This is the visible base of a 13 kg counter-top grill. Datum: x right from the middle, y back from the front face, z up from the underside; mm.

- A hot plate, rim 259 × 267, rests on the walls at z = 70 and overhangs them by 1.5. An M5 screw holds it through the front at (x 0, z 61).
- Front: thermostat spindle, 6 diameter, at (48, 27), with M4 screws 14 above and below; 10 mm lamp at (-56, 25); a mark left of the 50 mm dial to read it by.
- Hinge towers stand inside the side walls, outer faces at x = ±126.5, fronts leaning back 11°. 4 mm rivets at (y, z): (204, 9), (204, 41), (261, 9), (261, 41), (277, 62).
- A rear panel, inner face y = 336.5, stands on the floor and holds the threads of the rear feet.
- M5 feet at (±108, 33) and (±86, 325).
- Wiring access from below; its cover, 184 × 310, centred at y = 162, has M5 screws at (±84, 52) and (±84, 272).
- 1,000 a year.

Three sides are in the customer's view, so I make floor, front and both sides from one sheet, with no welds on show. It is 1.5 mm stainless 304, laser cut, with the three walls folded from the floor. At the front corners the side walls stop 0.2 mm short of the front wall, which leaves a fine seam, and small reliefs free the bends below.

The walls end at 70 mm, where the plate's rim sits on them. The side walls' rear edges slope at 11° to follow the towers, and the floor runs on between them to the rear panel.

The access opening is 152 × 292 mm, so the cover laps it by 16 mm at the sides and 9 mm at the ends. Front feet and cover screws need threads in thin sheet, so their holes are 6.4 mm for pressed-in M5 nuts. The rear feet only pass through, in 5.5 mm holes. The dial's mark is an engraved 4 mm ring, which cannot rub off like print.

CAD program (CadQuery, mm):

```python
"""Housing."""

from math import radians, tan
import cadquery as cq

T = 1.5  # thickness and inside radius of housing, towers, rear panel and covers
RELIEF, SEAM = 0.5, 0.2  # corner reliefs reach so far past a bend; gap where two flanges meet
CLEAR = {3: 3.4, 4: 4.5, 5: 5.5, 6: 6.6}  # clearance holes of metric screws
RIVET_HOLE = 4.1
CLINCH_HOLE = 6.4
HALF = 128
WALL_H = 70
BACK = 338  # outside of the rear panel
LEAN = 11  # of the towers' fronts and caps, and of the side walls' rear edges
SIDE_END = 270
DIAL, LAMP, INDEX = (48, 27), (-56, 25), (16, 27)
INDEX_D, LAMP_HOLE = 4, 10.2
SPINDLE_HOLE, THERMOSTAT_SPAN = 10, 28  # standard capillary thermostat, two M4
RIVETS = [(y, z) for y in (204, 261) for z in (9, 41)] + [(277, 62)]
FRONT_FEET = [(-108, 33), (108, 33)]
REAR_FEET = [(-86, 325), (86, 325)]  # as far back as the floor reaches
COVER_Y = 162
WINDOW = (152, 292)
COVER_SCREWS = [(x, y) for x in (-84, 84) for y in (-110, 110)]
LUG_SCREW = 9
LUG_HOLE = 6
SLOPE = tan(radians(LEAN))

mid, corner, inner = HALF - T / 2, 2 * T + RELIEF, HALF - 2 * T - RELIEF

# floor and side walls, with the side walls' slanted rear edges
cavity = (
    cq.Workplane(origin=(0, 0, T))
    .box(2 * (HALF - T), BACK, WALL_H, centered=(True, False, False))
    .edges("|Y and <Z").fillet(T)
)
housing = (
    cq.Workplane("YZ")
    .polyline([
        (corner, 0),
        (SIDE_END, 0),
        (SIDE_END, corner),
        (SIDE_END + (WALL_H - corner) * SLOPE, WALL_H),
        (corner, WALL_H),
    ])
    .close()
    .extrude(HALF, both=True)
    .edges("|Y and <Z").fillet(2 * T)
    .cut(cavity)
)

# the floor runs on between the towers
housing = housing.union(
    cq.Workplane(origin=(0, SIDE_END, 0))
    .box(2 * inner, BACK - T - SIDE_END, T, centered=(True, False, False))
)

# front wall; its corner seams stay fine lines
bend = (
    cq.Workplane(origin=(0, T, T))
    .box(2 * HALF, corner, WALL_H, centered=(True, False, False))
    .faces("<Y").edges("<Z").fillet(T)
)
front = (
    cq.Workplane()
    .box(2 * inner, corner, WALL_H, centered=(True, False, False))
    .faces("<Y").edges("<Z").fillet(2 * T)
    .cut(bend)
)
housing = housing.union(front).union(
    cq.Workplane(origin=(0, 0, corner))
    .box(2 * HALF, T, WALL_H - corner, centered=(True, False, False))
)

# above the reliefs the side walls run up to it
housing = housing.union(
    cq.Workplane(origin=(0, corner, corner))
    .pushPoints([(-mid, 0), (mid, 0)])
    .box(T, 2 * (corner - T - SEAM), WALL_H - corner, centered=(True, True, False))
)

front_holes = (
    cq.Workplane("XZ")
    .moveTo(0, WALL_H - LUG_SCREW).circle(LUG_HOLE / 2)
    .moveTo(*LAMP).circle(LAMP_HOLE / 2)
    .moveTo(*DIAL).circle(SPINDLE_HOLE / 2)
    .pushPoints([(DIAL[0], DIAL[1] + s * THERMOSTAT_SPAN / 2) for s in (-1, 1)])
    .circle(CLEAR[4] / 2)
    .extrude(-T)
)
housing = housing.cut(front_holes)

# engraved mark that the dial is read by
mark = (
    cq.Workplane("XZ")
    .moveTo(*INDEX).circle(INDEX_D / 2 + 0.15)
    .moveTo(*INDEX).circle(INDEX_D / 2 - 0.15)
    .extrude(-0.3)
)
housing = housing.cut(mark)

housing = housing.cut(
    cq.Workplane("YZ").pushPoints(RIVETS).circle(RIVET_HOLE / 2).extrude(HALF, both=True)
)

floor_holes = (
    cq.Workplane()
    .pushPoints(FRONT_FEET).circle(CLINCH_HOLE / 2)
    .pushPoints(REAR_FEET).circle(CLEAR[5] / 2)
    .pushPoints([(x, COVER_Y + y) for x, y in COVER_SCREWS]).circle(CLINCH_HOLE / 2)
    .extrude(T)
)
window = (
    cq.Workplane(origin=(0, COVER_Y, 0))
    .rect(*WINDOW)
    .extrude(T)
    .edges("|Z").fillet(8)
)
housing = housing.cut(floor_holes).cut(window)

result = housing
```
